This part carries a small heating and cooling block on a shaker's flat platform and sheds at least 22 W into air that blows along X at 2 m/s. From the platform's centre, four 20 x 20 mm Peltier modules lie on it at (±20, ±22), 13 mm up, and should be kept from sliding towards Y = 0. Six M3 screws at X = 0 and ±33.5, Y = ±22 pull a plate down on them with 250 N each; their heads and 9 mm collars stay above the platform, and their 6.1 mm sleeves press in.

M4 screws at 119 x 106 mm clamp it with up to 400 N each. A housing's 6.4 mm bosses reach 2 mm below the modules' plane at 99 x 111 mm, and are screwed from below. At the rear, a plug and fingers need 56 mm of width from Y = 45.5, under a board screwed down at (±33, 54.5). A 20 x 7 mm thermal switch beds at (53, -28). The skirt around it leaves 145 x 142 mm. We need 600 a year.

Air along X and one constant section suit an extrusion in 6063-T6, sawn to 132 mm. Twenty fins, 9 mm high and 1.5 thick, give 20 × 2 × 9 × 132 = 47,500 mm² of side area. Their 3 mm gaps are three times as deep as wide, which an ordinary die can stand.

The fins are also the feet. The M4 screws pass 9.5 mm outside the last fin, so a 2 mm leg along each edge supports the 4 mm base there.

The top is faced flat for the modules, except for a strip 23.5 mm wide that stays 0.5 mm proud and stops them from sliding inwards. From below, 10 mm counterbores through the fins make room for the sprung screws' heads, and 6 mm holes grip the sleeves. Seats 6.8 mm wide and 2 deep locate the housing's bosses. The rear bay cuts through base and leg, and a bed 1 mm deep holds the switch.

CAD program (build123d, mm):

```python
"""Heat sink."""

from build123d import *

WELL_PITCH = (37.5, 44)
PELTIER = (20, 20, 3.5)
PELTIER_PITCH = (40, WELL_PITCH[1])
NEST_PLAY = 0.25
CUTOUT = (20, 7, 3.6)
BED_W = 8
STACK_X = 33.5
STACK = [(i * STACK_X, j * PELTIER_PITCH[1] / 2) for j in (-1, 1) for i in (-1, 0, 1)]
SINK_L, SINK_W, SINK_H, SINK_BASE = 132, 126, 13, 4
FINS, FIN_PITCH, FIN_T, FIN_R, LEG_T = 20, 4.5, 1.5, 0.5, 2
FIN_H = SINK_H - SINK_BASE
LAND_W, LAND_H = PELTIER_PITCH[1] - PELTIER[1] - 2 * NEST_PLAY, 0.5  # left between the faced seats: keeps the modules from sliding inwards
SINK_CUTOUT_AT, SINK_BED_DEPTH = (53, -28), 1
BAY_W, BAY_Y, BAY_R = 56, 45.5, 5  # the shaker's plug, 24 wide, with a finger on each side
SLEEVE_HOLE_D, HEAD_ROOM_D = 6, 10
FIX_PITCH, FIX_HOLE_D, SEAT_D, SEAT_DEPTH = (99, 111), 3.4, 6.8, 2  # housing screws
BOARD = (74, 18, 1.6)
BOARD_Y = BAY_Y + BOARD[1] / 2
BOARD_SCREW_X = 33
MOUNT_PITCH = (119, 106)
MOUNT_HOLE_D = 4.5


def corners(pitch):
    """Front left, front right, rear left, rear right."""
    return [(i * pitch[0] / 2, j * pitch[1] / 2) for j in (-1, 1) for i in (-1, 1)]


def sink_section():
    """The extrusion: a base with fins under its middle and a leg under each edge."""
    edge, top = SINK_W / 2, SINK_H + LAND_H
    points = [(edge - LEG_T, FIN_H), (edge - LEG_T, 0), (edge, 0), (edge, top), (-edge, top), (-edge, 0), (LEG_T - edge, 0), (LEG_T - edge, FIN_H)]
    for i in range(FINS):
        y = (i - (FINS - 1) / 2) * FIN_PITCH - FIN_T / 2
        points += [(y, FIN_H), (y, 0), (y + FIN_T, 0), (y + FIN_T, FIN_H)]
    with BuildSketch() as section:
        Polygon(*points, align=None)
        fillet(vertices().filter_by_position(Axis.Y, 0, FIN_H), FIN_R)
    return section.sketch


with BuildPart() as sink:
    with BuildSketch(Plane.YZ):
        add(sink_section())
    extrude(amount=SINK_L / 2, both=True)
    with BuildSketch(Plane.XY.offset(SINK_H)):
        Rectangle(SINK_L, SINK_W)
        Rectangle(SINK_L, LAND_W, mode=Mode.SUBTRACT)
    extrude(amount=LAND_H, mode=Mode.SUBTRACT)
    with BuildSketch(Plane.XY.offset(SINK_H)):
        with Locations(SINK_CUTOUT_AT):
            SlotCenterToCenter(CUTOUT[0], BED_W, rotation=90)
    extrude(amount=-SINK_BED_DEPTH, mode=Mode.SUBTRACT)
    with BuildSketch():
        with Locations((0, BAY_Y)):
            RectangleRounded(BAY_W, SINK_W, BAY_R, align=(Align.CENTER, Align.MIN))
        with Locations(corners(MOUNT_PITCH)):
            Circle(MOUNT_HOLE_D / 2)
        with Locations((-BOARD_SCREW_X, BOARD_Y), (BOARD_SCREW_X, BOARD_Y)):
            Circle(3 / 2)  # M3
    extrude(amount=SINK_H, mode=Mode.SUBTRACT)
    with Locations([(x, y, SINK_H) for x, y in corners(FIX_PITCH)]):
        CounterBoreHole(FIX_HOLE_D / 2, SEAT_D / 2, SEAT_DEPTH, SINK_H)
    with Locations([Location((x, y, 0), (180, 0, 0)) for x, y in STACK]):
        CounterBoreHole(SLEEVE_HOLE_D / 2, HEAD_ROOM_D / 2, FIN_H, SINK_H)

result = sink.part
```
